This is the outer half of a measuring stand's arm. It stands on a tilting plate and carries the clamp of a dial indicator.

Heights are from the plate's outer face:

- The plate is sintered steel, 4.5 mm thick, with an 8 mm hole. On its inner face the hole opens into a recess 0.7 mm deep and at least 9.4 mm wide. A second plate closes against that face, so nothing may project from it.
- The clamp has a 10 mm bore and is 15 mm high. It slides on from the free end and must grip fully with its centre up to 70 mm.

Loads are 1.4 N m of bending at the plate, and about 0.5 N m of twist from 10 N on the indicator. The joint must never work loose. The surface meets hands, oil and coolant. 10,000 a year.

The joint to the plate is the main question, because it must fit within the plate's thickness. I turn a shouldered 8 mm spigot, press it in and rivet its end over in the recess. The finished head is 9 mm wide and stops 0.1 mm below the plate's face.

Interference is only 0.015 mm, which spares the brittle sintered plate; the riveted head keeps the rod in. Bending puts about 1,400 / 50 = 28 MPa on the spigot. Its grip against 0.5 N m of twist needs a test.

Above the shoulder the rod is 9.95 mm, for a sliding fit in the clamp. It is 91 mm long with a 2.5 mm lead-in taper, so the clamp grips fully up to 81 mm.

C45 is soft enough to rivet. Grinding and chrome give a smooth surface that resists coolant.

The part in OpenSCAD (millimetres):

```openscad
// Upper rod.

$fn = 96;

PLAY = 0.05;  // clearance of sliding and clamped seats
ROD_D = 10;
ROD_SEAT = 8;
ROD_TOP = 114;
// a light fit spares the sintered rocker, and the rod's end is riveted over in a recess
ROD_PRESS = 0.015;
ROD_HEAD = 9;
ROD_SINK = 0.7;
END_TAPER = 0.4;
END_LAND = 2.5;
ROCKER_T = 4.5;
ROCKER_GAP = 3;
ROCKER_Z = 17;

module rod(length) {
    r = (ROD_D - PLAY) / 2;
    seat = (ROD_SEAT + ROD_PRESS) / 2;
    floor_z = ROD_SINK - ROCKER_T;

    rotate_extrude()
        polygon([
            [0, 0.1 - ROCKER_T],
            [ROD_HEAD / 2, 0.1 - ROCKER_T],
            [ROD_HEAD / 2, floor_z],
            [seat, floor_z],
            [seat, 0],
            [r, 0],
            [r, length - END_LAND],
            [ROD_D / 2 - END_TAPER, length],
            [0, length]
        ]);
}

rod(ROD_TOP - ROCKER_Z - ROCKER_GAP / 2 - ROCKER_T);
```
